Each of our pneumatic float units, 1,500 a year, needs a type label that users can read with the unit on the robot.

It goes on a flat end face of hardened steel, 18 mm wide and 16.1 mm high, with 0.3 mm chamfers round the edge. Measured from the bottom edge, ball tracks break into both sides of the face above 13 mm, so keep the label below 12 mm. Nothing else touches that face, and the air port is at the opposite end.

The surface may carry a trace of grease and is wiped with a cloth. Temperature runs from 5 to 60 °C. There is no mechanical load.

The label has to lie flat, resist grease and wiping, and stay clear of the chamfers and ball tracks. PET film does this where paper would soak up grease. It is 0.1 mm thick and held by adhesive, so the hardened steel needs no holes. The adhesive does not hold reliably on grease, so the face is wiped with isopropyl alcohol and left to dry before the label goes on.

The size is 15 x 9 mm. That leaves 1.5 mm to each side of the face, and with its middle 6 mm above the bottom edge the label ends at 10.5 mm, below the tracks. Corners of 0.8 mm radius lift less easily under a cloth than sharp ones. A plain outline without holes needs only a simple steel-rule die.

The part in CadQuery (millimetres):

```python
"""Label, drawn flat with its adhesive side on z = 0 and y up the face.

The origin is the label's middle, which sits 6 mm above the bottom edge of the face.
"""

import cadquery as cq

LABEL = (15, 9, 0.1)
LABEL_R = 0.8

result = (
    cq.Workplane("XY")
    .box(*LABEL, centered=(True, True, False))
    .edges("|Z")
    .fillet(LABEL_R)
)
```
